- One of two pins on which a walking robot's foot pitches, ±45°. They join the shin to the steel cross of the ankle.
- Datum: the outer face of the shin's ear, measured inward along the pin.
- Ear: cast aluminium, not heat-treated, with a flat of 30 mm diameter, a 14 mm bore, and 9.95 mm thick.
- Cross: it starts 11 mm in. Its dry composite bush has a 10 mm bore and reaches from 10 to 19 mm.
- The cross is already in place when the pin goes in from outside. The pin must also come out that way, with nothing to grip behind it.
- Load: 4.2 kN across the pin at the middle of the bush. Two push rods pull 6 kN and a hard landing adds 2.35 kN, shared by two pins.
- Floor dust. 80 needed a year.

The bush lies beyond the ear, so the pin is loaded on an overhang, and something must hold it square. I turn it in three steps: a 9.98 journal for the bush, a 13.98 land that fills the ear's bore, and a 28 × 2.5 mm flange on the ear's face.

At the journal's root, 4.2 kN × 4.5 mm = 19 N m on 98 mm³ gives about 190 MPa. 42CrMo4 as sold yields at over 700, so it needs no hardening.

If the land gave no help, the flange would have to resist 4.2 kN × 14.5 mm = 61 N m. Four M3 screws at 3 kN keep a flange of this size shut to 12 kN × 4.4 mm = 53 N m. The last 8 N m fall to the land, so I count on its close fit in the bore. The screws are countersunk and reach 7.5 mm into the soft casting. An M5 thread in the middle takes a puller.

CAD program (build123d, mm):

```python
"""Ankle pin."""

import math
from collections import namedtuple
from build123d import *

LEAD_IN = 0.4
PITCH = {2: 0.4, 2.5: 0.45, 3: 0.5, 4: 0.7, 5: 0.8, 6: 1.0, 8: 1.25}
CLEARANCE = {2: 2.4, 2.5: 2.9, 3: 3.4, 4: 4.5, 5: 5.5, 6: 6.6}
COUNTERBORE = {2: 4.4, 2.5: 5.2, 3: 6.4, 4: 8.2, 5: 9.6, 6: 11}
CAP = "ISO4762"
SUNK = "ISO10642"
Screws = namedtuple("Screws", "head d length grip seats")  # a seat's z points out of the hole
ANKLE_CROSS = (18, 31)
PIN = 10
PIN_SUNK = 8  # a pin's journal goes so deep into its cross
PIN_LAND, PIN_FLANGE = 14, 28
CROSS_GAP = 1.05
ANKLE_EAR = 42
ADD = Mode.ADD
CUT = Mode.SUBTRACT
HOME = Location()


def polar(r, angle):
    return r * math.cos(math.radians(angle)), r * math.sin(math.radians(angle))


def bolt_circle(at, pcd, count, z=0):
    return [at * Pos(*polar(pcd / 2, (k + 0.5) * 360 / count), z) for k in range(count)]


def joined(arcs):
    """The face inside a row of points and three-point arcs, with straight lines between them."""
    edges = []
    for this, following in zip(arcs, arcs[1:] + arcs[:1]):
        if len(this) == 3:
            edges.append(Edge.make_three_point_arc(*this))
        if (following[0] - this[-1]).length > 1e-6:
            edges.append(Edge.make_line(this[-1], following[0]))
    return Face(Wire(edges))


def outline(*corners):
    """A sketch through corners (u, v), or (u, v, radius) where they are rounded."""
    points, arcs = [Vector(*c[:2]) for c in corners], []
    for k, (corner, p) in enumerate(zip(corners, points)):
        if len(corner) == 2:
            arcs.append([p])
            continue
        a, b = (points[k - 1] - p).normalized(), (points[(k + 1) % len(points)] - p).normalized()
        half, r = math.acos(a.dot(b)) / 2, corner[2]
        arcs.append([p + a * (r / math.tan(half)), p + (a + b).normalized() * (r / math.sin(half) - r), p + b * (r / math.tan(half))])
    return joined(arcs)


def boss(seats, d, start, end, mode=ADD):
    with Locations(*[s * Pos(0, 0, (start + end) / 2) for s in (seats if isinstance(seats, list) else [seats])]):
        Cylinder(d / 2, abs(end - start), mode=mode)


def hole(seats, d, start, end):
    boss(seats, d, start, end, CUT)


def turned(*profile, at=HOME, mode=ADD):
    """A profile of corners (radius, z), revolved about the z of a frame."""
    axis = Plane(at)
    revolve(at * (Plane.XZ * outline(*profile)), Axis(axis.origin, axis.z_dir), mode=mode)


def countersink(at, d):
    turned((0, 0), (1.12 * d, 0), (0, -1.12 * d), at=at, mode=CUT)


def clear(screws, sunk=0):
    """Clearance holes, counterbored for the heads over the length sunk."""
    hole(screws.seats, CLEARANCE[screws.d], -screws.grip - 0.01, 0)
    if screws.head == SUNK:
        for s in screws.seats:
            countersink(s, screws.d)
    if sunk:
        hole(screws.seats, COUNTERBORE[screws.d], 0, sunk)


def thread_end(screws):
    return -screws.length - 2 * PITCH[screws.d]


def tap(screws, through=0):
    """Tapped holes: through a wall of that thickness, or blind with the tap drill running on."""
    if through:
        hole(screws.seats, screws.d, -screws.grip, -screws.grip - through)
        return
    pitch = PITCH[screws.d]
    hole(screws.seats, screws.d, -screws.grip, thread_end(screws))
    hole(screws.seats, screws.d - pitch, -screws.grip, thread_end(screws) - 2 * pitch)


ANKLE_PIN_SCREWS, CROSS_PIN_SCREWS = (Screws(SUNK, 3, 10, 2.5, bolt_circle(HOME, 20.5, count, 2.5)) for count in (4, 6))
lug = ANKLE_EAR - ANKLE_CROSS[1] - CROSS_GAP
screws = ANKLE_PIN_SCREWS

journal, land, rim, top = PIN / 2 - 0.01, PIN_LAND / 2 - 0.01, PIN_FLANGE / 2, screws.grip
tip = -lug - CROSS_GAP - PIN_SUNK
with BuildPart() as pin:
    turned((0, tip), (journal - LEAD_IN, tip), (journal, tip + LEAD_IN), (journal, -lug), (land - LEAD_IN, -lug), (land, LEAD_IN - lug), (land, 0),
           (rim, 0), (rim, top), (0, top))
    clear(screws)
    tap(Screws(CAP, 5, 5, 0, [Pos(0, 0, top)]))

result = pin.part
```
